In each of the 18 slots of a motor's steel core, this part keeps the winding off the metal; 360,000 are needed a year. The slot is 18.2 mm long, lies between teeth 3.9 mm wide at 20 degrees to each other, and reaches from the yoke's two flats, each square to its tooth at 17.2 mm from the axis and meeting in a ridge at 17.46 mm in the slot's middle, to the underside of the tooth shoes at 31.75 mm, where a 2.4 mm mouth must stay open for the winder. It has to leave room for 110 wires of 0.59 mm, stand a rail held to about 30 V and a winding that is cut off at 120 °C, and end flush with the core, where moulded caps shut it in. At each end a peg on the cap reaches 1.5 mm into the slot, inside the liner's back, from 17.52 to 18.42 mm from the axis.

Every tenth of a millimetre here costs copper, so a film suits better than a moulded sleeve. I use PET film 0.19 mm thick, cut on a steel-rule die and creased hot over a form.

The film makes five panels: a back, two flanks along the teeth and two lips under the shoes. The flanks stand 0.03 mm off the steel, enough to slide the liner in from the end. The lips end 4.3 mm from each tooth's middle, so the wound coil stays off the shoe and the mouth stays open.

The back lies flat at 17.5 mm from the axis (`LINER_ROOT`), which clears the yoke's ridge at 17.46 mm by 0.04 mm; at 17.3 mm the ridge would stand 0.16 mm into the film. The film's inner face is thus at 17.69 mm, and pegs that start at 17.52 mm would run 0.17 mm into it. I ask the caps' designer to start them at 17.72 mm, 0.03 mm off the film, and to make them 0.7 mm thick instead of 0.9 mm, so that they come no nearer to the wire.

The bends have an inner radius of 0.2 mm. The length equals the stack's 18.2 mm, because the caps cover the ends and a longer film would hold them off the core.

CAD program (FreeCAD, mm):

```python
"""Slot liner."""

import math
import FreeCAD as App
import Part
from FreeCAD import Vector

SLOTS = 18
SHEETS, SHEET_T = 52, 0.35
STACK = SHEETS * SHEET_T
TOOTH_W = 3.9
TOOTH_NECK = 31.75
TOOTH_PITCH = 360 / SLOTS
LINER_T, LINER_PLAY, LINER_R = 0.19, 0.03, 0.2
LINER_SIDE = TOOTH_W / 2 + LINER_PLAY + LINER_T
LINER_ROOT = 17.5  # from the axis to its back, which clears the yoke's ridge at 17.46
LINER_LIP = 4.3  # from the tooth's middle to its edge under the shoe
COIL_NECK = TOOTH_NECK - LINER_PLAY - LINER_T


def polar(radius, angle, across=0):
    """The point on the ray at that angle, or so far to its left."""
    c, s = math.cos(math.radians(angle)), math.sin(math.radians(angle))
    return Vector(radius * c - across * s, radius * s + across * c, 0)


def liner_corners(depth):
    """The corners of the film so deep below its outer face, from one lip round to the other, in a slot that lies along X."""
    half, side, back = TOOTH_PITCH / 2, LINER_SIDE - LINER_T + depth, LINER_ROOT + depth
    root, neck = (back - side * math.sin(math.radians(half))) / math.cos(math.radians(half)), COIL_NECK + LINER_T - depth
    flank = [polar(x, -half, y) for x, y in ((neck, LINER_LIP), (neck, side), (root, side))]
    return flank + [Vector(p.x, -p.y, 0) for p in reversed(flank)]


def rounded(corners, radius):
    """The edges of an open line through the corners, with the inner ones rounded."""
    edges, start = [], corners[0]
    for before, corner, after in zip(corners, corners[1:], corners[2:]):
        u, v = (before - corner).normalize(), (after - corner).normalize()
        half = u.getAngle(v) / 2
        first = corner + u * (radius / math.tan(half))
        middle = corner + (u + v).normalize() * (radius / math.sin(half) - radius)
        last = corner + v * (radius / math.tan(half))
        edges += [Part.LineSegment(start, first).toShape(), Part.Arc(first, middle, last).toShape()]
        start = last
    return edges + [Part.LineSegment(start, corners[-1]).toShape()]


outer = liner_corners(0)
inner = liner_corners(LINER_T)[::-1]
outline = Part.Wire(
    rounded(outer, LINER_R + LINER_T)
    + [Part.LineSegment(outer[-1], inner[0]).toShape()]
    + rounded(inner, LINER_R)
    + [Part.LineSegment(inner[-1], outer[0]).toShape()]
)
liner = Part.Face(outline).extrude(Vector(0, 0, STACK))

result = liner
Part.show(result)
```
